A 17 g motor sits in an open socket on a toy's gear case, and something must hold it there without rattle while children handle the car. Measure x along the motor, with its axis as the centre line.

- Motor: front face at x 26, end cap at x 51 with 1.5 mm corners, 15.1 over its flats.
- The end cap carries a round boss, 10 across and 2.2 high.
- The socket ends at x 38 and is 17.4 over its flats.
- Each flat has a hook 5 wide: a post from x 31.8 to 33.3, with a lip that reaches back to x 30.3 and leaves 1 mm beneath it.
- The part goes on and comes off by hand, without tools.
- 200,000 a year are needed.

Holding without rattle asks for a part that stays stretched, so this is a U-shaped band moulded in clear TPU. It passes over the end cap and hooks on at both sides.

It is made 0.3 short at the cap and another 0.3 at each hook. Each limb therefore stretches 0.6 over 18.6, about 3 %, and presses the motor into its socket. At 0.7 thick it slips under the 1 mm lip.

The eyes are 12.4 wide round a 5.6 mm window, which leaves 3.4 of band on each side. The window is 3.4 long, so the 3 mm hook passes through it. Toward the cap the band narrows to 9.6. There it widens into a 13.4 ring, because the 10.2 hole for the boss would otherwise cut it through. Each limb also has a shallow round dimple.

The model, in build123d:

```python
"""Strap."""

from build123d import *

CASE_W = 22.4
CASE_FRONT = 26
INNER_FACE = -8.7
SOCKET_END = 38
SOCKET_FLAT = -INNER_FACE
HOOK_THROAT = 31.8
MOTOR_FLATS = 15.1
MOTOR_L = 25
CAP_BOSS_D = 10
CAP_R = 1.5
STRAP_T, STRAP_W, STRAP_RING = 0.7, 9.6, 13.4
STRAP_PULL, EYE_PULL = 0.3, 0.3  # it is that much short at the end cap and at the hooks, and presses the motor into its socket
EYE_START, EYE_W, EYE_R = 29, 12.4, 1
DIMPLE_X, DIMPLE_D, DIMPLE_DEPTH = 47.5, 3.6, 0.1
EYE_WINDOW_START, EYE_WINDOW_END, EYE_WINDOW_W = HOOK_THROAT + EYE_PULL, 35.5, 5.6


def strap_section(grow):
    """The strap's inner face, or a face that much further out, closed between the eyes."""
    end = CASE_FRONT + MOTOR_L - STRAP_PULL
    start = EYE_START
    half = [(start, SOCKET_FLAT + 0.1 + grow), (SOCKET_END, SOCKET_FLAT + grow), (end + grow, MOTOR_FLATS / 2 - 0.1 + grow)]
    with BuildSketch(Plane.XZ, mode=Mode.PRIVATE) as section:
        Polygon(*[(x, -z) for x, z in half], *half[::-1], align=None)
        fillet(section.vertices().group_by(Axis.X)[-1], CAP_R + grow)
    return section.sketch


def strap_dimples():
    with BuildPart(mode=Mode.PRIVATE) as dimples:
        with Locations((DIMPLE_X, 0)):
            Cylinder(DIMPLE_D / 2, CASE_W)
        extrude(strap_section(STRAP_T - DIMPLE_DEPTH), EYE_W, both=True, mode=Mode.SUBTRACT)
    return dimples.part


end = CASE_FRONT + MOTOR_L - STRAP_PULL
half = [(EYE_START, EYE_W / 2), (SOCKET_END - 0.3, EYE_W / 2 - 0.15), (SOCKET_END - 0.3, STRAP_W / 2 + 0.25), (end + STRAP_T, STRAP_W / 2)]
with BuildPart() as strap:
    extrude(strap_section(STRAP_T), EYE_W, both=True)
    extrude(strap_section(0), EYE_W, both=True, mode=Mode.SUBTRACT)
    with BuildSketch() as plan:
        Polygon(*[(x, -y) for x, y in half], *half[::-1], align=None)
        fillet(plan.vertices().group_by(Axis.X)[0], EYE_R)
    extrude(amount=CASE_W, both=True, mode=Mode.INTERSECT)
    with BuildSketch(Plane.YZ.offset(end)):
        Circle(STRAP_RING / 2)
    extrude(amount=STRAP_T)
    extrude(strap_section(STRAP_T), EYE_W, both=True, mode=Mode.INTERSECT)
    with BuildSketch(Plane.YZ.offset(end)):
        Circle(CAP_BOSS_D / 2 + 0.1)
    extrude(amount=STRAP_T, mode=Mode.SUBTRACT)
    with Locations(((EYE_WINDOW_START + EYE_WINDOW_END) / 2, 0)):
        Box(EYE_WINDOW_END - EYE_WINDOW_START, EYE_WINDOW_W, CASE_W, mode=Mode.SUBTRACT)
    add(strap_dimples(), mode=Mode.SUBTRACT)

result = strap.part
```
